- The large key that people strike to stop a delivery robot. It must be found at a glance and work wherever the palm lands.
- It sits in a pocket of the rear cover, 94 × 78 mm at the floor with 15 mm corners, widening outward. Datum: centre of the pocket's floor.
- A 22 mm stop switch stands in the middle. Its collar is 29 mm across and 5 mm high. Its stem ends 29.5 mm above the floor, 11.6 mm across there, and widens downward by 1° a side; the key is glued on it.
- The stem travels 4 mm, and is pulled back out to reset.
- A blow on a corner must not be carried by the stem alone.
- The key may stand up to 40 mm above the floor.
- Indoor use, 2,000 a year.

Palms strike this key hard and off centre, so I choose tough PC, moulded in red so that the colour can't wear off. It is a hollow cap, 92 × 76 mm with 14 mm corners, which leaves 1 mm to the pocket all round.

The cap is 27 mm high with a 2.5 mm wall. Seated on the stem, its rim hangs 5 mm above the pocket's floor. The 4 mm stroke leaves 1 mm, so a square push reaches the switch's end first, while a blow on a corner tips the rim onto the floor, which then takes the load.

Inside, a 16 mm boss reaches 10 mm down from the face. Its bore starts at 11.6 mm and widens by 1° a side to match the stem's taper, which centres the key for gluing. The outer edges are rounded to 6 mm for the hand, and the sides taper by 1° to leave the mould.

The part in CadQuery (millimetres):

```python
"""Stop key.

The origin is the middle of its rim, 5 mm above the pocket's floor until the key is pushed; z points out of the pocket.
STOP_Y (the pocket's floor), STOP_FACE and STOP_RIM are distances from the robot's upright axis.
"""

import cadquery as cq

DOWN = (0, 0, -1)
RIGHT = (1, 0, 0)
DRAFT = 1
STOP_KEY = (92, 76, 14)
STOP_Y = 204
STOP_FACE = 236
STOP_TRAVEL = 4
STOP_RIM = STOP_Y + STOP_TRAVEL + 1  # under a blow on its corner the key's rim lands on the floor of its pocket


def stop_key_body(inset):
    width, height, corner = STOP_KEY
    outline = cq.Sketch().rect(width - 2 * inset, height - 2 * inset).vertices().fillet(corner - inset)
    return (
        cq.Workplane("XY", origin=(0, 0, -inset))
        .placeSketch(outline)
        .extrude(STOP_FACE - STOP_RIM, taper=DRAFT)
        .faces(">Z")
        .edges()
        .fillet(6 - inset)
    )


under = cq.Plane((0, 0, STOP_FACE - STOP_RIM - 2.5), RIGHT, DOWN)
socket = cq.Workplane(under).circle(16 / 2).extrude(10, taper=DRAFT)
bore = cq.Workplane(under).circle(11.6 / 2).extrude(10, taper=-DRAFT)  # sits on the taper of the switch's stem

key = stop_key_body(0).cut(stop_key_body(2.5)).union(socket).cut(bore)

result = key
```
